Please design the upright that carries the front of a gantry palletizer's side beam. Heights are from the floor. Below, it stands on a base plate whose top is at 15.9 mm; above, it carries a head plate 203 x 296 mm whose underside is at 2,113.9 mm. The beam bolted on top is 203 mm wide.

The worst load is 5 kN down, plus 1.1 kN sideways at the top when the bridge brakes at the drive's peak. Count on no help from the beam. The top should move by less than 1 mm, or the rails wander. It stands in a dry, dusty hall. We need 24 a year.

Stiffness settles this post, not strength. Taken as a cantilever 2,098 mm long, a 100 x 4 square tube would move about 7 mm under 1.1 kN. Square tube of 203.2 x 4 has a second moment of about 20 x 10^6 mm4 and moves 0.8 mm. The bending stress at its foot is then only about 12 MPa, so mild steel S235 is enough and a thicker wall isn't needed.

The width also matches the beam and the head plate, so the walls stand under the beam's sides. The length is the distance between the two plates, 2,098 mm. The tube is sawn square at both ends and has no holes, since everything is welded or bolted to the plates. It is painted together with them after welding.

The part in CadQuery (millimetres):

```python
"""Front post."""

import cadquery as cq

T16 = 15.88
T19 = 19.05
TUBE, TUBE_R = 203.2, 12
WALL = 4
SIDE_Z = 2152
FRONT_POST_L = SIDE_Z - 2 * T19 - T16


def box_tube(plane, length, w=TUBE, h=TUBE, wall=WALL, r=TUBE_R):
    outer = plane.rect(w, h).extrude(length).edges("|Z").fillet(r)
    inner = (
        plane.rect(w - 2 * wall, h - 2 * wall)
        .extrude(length)
        .edges("|Z")
        .fillet(r - wall)
    )
    return outer.cut(inner)


result = box_tube(cq.Workplane("XY", origin=(0, 0, T16)), FRONT_POST_L)
```
